Beside a robot track, a 3 mm sheet cover hides a moving cable chain, and people step on it. This part carries the cover's inner edge over its full 1,815 mm. Take x outward from that edge, depth down from the cover's underside and length from the free end. Three steel bracket arms, 120 wide and 10 thick, come in from the outside directly under the cover and end at x = 80, centred at 330, 600 and 1,500 mm; nothing else holds the free end. The chain's clamp passes at x = 87 and cables at a depth of 67. A foot puts 1,000 N anywhere along the cover, up to 127 from the edge. The hall is dry but dusty. Need: 150 yearly.

A step near the free end bends the part and also twists it, because the foot may land well outside it. A closed section resists both, where an angle or a flat would twist away.

Stock S235 tube, 80 wide, 60 high and 3 thick, fits between the cover's edge and the chain's clamp with 7 mm to spare, and stays 7 mm above the cables. It is sawn to 1,815 mm and needs no holes, as the arms can be welded to its side.

The free end reaches 270 mm past the edge of the nearest arm. There 1,000 N gives 270 N m, or about 18 MPa on a section modulus near 15,000 mm³. A foot 127 mm out stands 87 from the tube's middle, and its 87 N m adds only 87,000 / (2 × 77 × 57 × 3) = 3.3 MPa of shear.

The model, in CadQuery:

```python
"""Channel rail."""

import cadquery as cq


def box_tube(w, h, wall, length):
    """Along y, centred, lying on z = 0."""
    outer = (
        cq.Workplane("XZ", origin=(0, 0, h / 2))
        .rect(w, h)
        .extrude(length / 2, both=True)
        .edges("|Y")
        .fillet(2 * wall)
    )
    bore = (
        cq.Workplane("XZ", origin=(0, 0, h / 2))
        .rect(w - 2 * wall, h - 2 * wall)
        .extrude(length / 2, both=True)
        .edges("|Y")
        .fillet(wall)
    )
    return outer.cut(bore)


CHANNEL_T = 3
CHANNEL_Y = (-1560, 255)
CHANNEL_RAIL_W, CHANNEL_RAIL_H, CHANNEL_L = 80, 60, CHANNEL_Y[1] - CHANNEL_Y[0]

result = box_tube(CHANNEL_RAIL_W, CHANNEL_RAIL_H, CHANNEL_T, CHANNEL_L)
```
